Needed: 6,000 a year, four to a robot, one at each end of two scrubbing rollers.
- Holds a 12 × 28 × 8 sealed stainless ball bearing in a 4 mm stainless steel plate. Datum: the plate's outer face; outward positive, mm.
- Plate: 36.2 hole; three M4 threads on a 46 circle.
- Bearing sits from −8 to 0. On the inside the shaft's collar, 34 across, ends at −8.8.
- The 12 mm shaft passes out at driven ends; at the others a rubber plug for a 22 hole closes the opening.
- A pulley, 61.5 across, starts at +7 at driven ends. M4 button heads are 2.2 high.
- Radial load about 260 N: 45 from the floor, the rest from the belt at its peak. 1,000 rpm.
- Detergent spray.

The thin plate can't seat an 8 mm wide bearing, so the cup adds the depth. It is turned from 303 stainless bar. A 36 mm spigot drops into the plate's hole and reaches 8 mm inward, as deep as the bearing is wide, and stops 0.8 mm short of the shaft's collar.

The bearing presses into a K7 bore from inside, up to a lip. The lip's 22 mm hole clears the inner ring, holds the outer one, and also fits the rubber plug, so the same cup serves driven and idle ends. The seat carries 260/(28 × 8) = 1.2 MPa, which is little for stainless steel.

Bare aluminium wouldn't last here: wetted by detergent between a stainless plate and a stainless bearing, it corrodes at the spigot and the seat. Hence the stainless bar, in 303 because that grade turns easily. The cup weighs 91 g, against 31 g in aluminium.

The flange is 56 mm across and 4 mm thick. With 2.2 mm screw heads it ends at 6.2, just under the pulley at 7. Three 4.5 mm holes are drilled in a jig.

CAD program (CadQuery, mm):

```python
"""Bearing cup, of 303 stainless. z points outward; the plate's outer face, the brief's datum, lies at z = 226."""

import cadquery as cq

DECK_HALF = 222
END_T = 4
CUP_D = 36
END_OUT = DECK_HALF + END_T
CUP_FROM = END_OUT - 8
CUP_PROFILE = [(14.3, CUP_FROM), (CUP_D / 2 - 0.5, CUP_FROM), (CUP_D / 2, CUP_FROM + 0.5), (CUP_D / 2, END_OUT), (28, END_OUT), (28, END_OUT + 4), (11, END_OUT + 4),
               (11, END_OUT), (13.994, END_OUT), (13.994, CUP_FROM + 0.3)]  # K7 seat for a 6001 bearing

cup = (
    cq.Workplane("XZ")
    .polyline(CUP_PROFILE)
    .close()
    .revolve(360, (0, 0, 0), (0, 1, 0))
    .faces(">Z")
    .workplane(origin=(0, 0, 0))
    .polarArray(46 / 2, 90, 360, 3)
    .hole(4.5)
)

result = cup
```
